This part closes the top of a sealed, welded equipment box on an outdoor cleaning robot. Positions are from the box's centre, x forward, in mm.

- The box is 660 x 280 outside, with walls of 2.5 mm weldable aluminium sheet.
- Two batteries standing at x -226 to 4, y ±94 must lift straight out. A 150 x 217 tray is lowered at x 38 to 188.
- A 10 mm wide foam gasket lies around the opening.
- Three lid knobs need M5 threads at (-279, ±68) and (-250, 0). Two hinges need M4 threads at x 254, y ±36 and ±80.
- Two carrying handles are held by M5 screws from below at x -56 and 40, y ±131. Each handle takes 500 N upward.
- Rain and hosing must not enter by any thread.
- 200 a year.

The walls are 2.5 mm aluminium, so the deck is the same thickness in 5052-H32, which welds to them without a mismatch. It is a flat laser blank of 660 x 280, flush with the outside of the walls, and needs no bends.

The opening is 422 x 220 with 6 mm corners. It runs from x -230 to 192, which leaves 4 mm at the ends of the batteries and tray and 1.5 mm on each side of the tray. The gasket then ends at x -240, and the middle knob's hole still lies outside it.

A 2.5 mm sheet holds only about three turns of an M5 thread. The threads are therefore closed-end clinch nuts, which also keep water out. Their holes are 6.4 for M5 and 5.4 for M4, reamed in a jig because the sheet must flow closely into the groove under each nut's knurl. The handle holes are plain 5.5. They lie 6.5 from the inner face of the side walls, so the lifting load passes almost straight into the weld. These holes go right through, so the handles' feet are bedded in flange sealant to keep water out.

The part in CadQuery (millimetres):

```python
"""Deck."""

import cadquery as cq

SIDES = (-1, 1)  # right, left
CLEAR = {3: 3.4, 4: 4.5, 5: 5.5, 6: 6.6}
CLINCH = {3: (4.2, 6.3), 4: (5.4, 7.9), 5: (6.4, 8.7)}  # hole, body
BOX_L, BOX_W, WALL = 660, 280, 2.5
HATCH_X, HATCH_W, HATCH_R = (-230, 192), 220, 6
HANDLE_X = -8
HANDLE_Y = 131
HANDLE_SPAN = 96
HANDLE_FEET = [(HANDLE_X + k * HANDLE_SPAN / 2, s * HANDLE_Y) for s in SIDES for k in SIDES]
LID_X = (-291, 236)
KNOBS = [(-279, -68), (-279, 68), (-250, 0)]
HINGE_R = 5
HINGE_Y = 58
HINGE_X = LID_X[1] + HINGE_R + 1
HINGE_DECK_HOLES = [(12, -22), (12, 22)]
HINGE_SCREWS = [(HINGE_X + x, s * HINGE_Y + y) for s in SIDES for x, y in HINGE_DECK_HOLES]

hatch = (
    cq.Workplane("XY")
    .center(sum(HATCH_X) / 2, 0)
    .rect(HATCH_X[1] - HATCH_X[0], HATCH_W)
    .extrude(WALL)
    .edges("|Z")
    .fillet(HATCH_R)
)

deck = (
    cq.Workplane("XY")
    .box(BOX_L, BOX_W, WALL, centered=(True, True, False))
    .cut(hatch)
    .faces(">Z")
    .workplane(origin=(0, 0, WALL))
    .pushPoints(KNOBS)
    .hole(CLINCH[5][0])
    .pushPoints(HINGE_SCREWS)
    .hole(CLINCH[4][0])
    .pushPoints(HANDLE_FEET)
    .hole(CLEAR[5])
)

result = deck
```
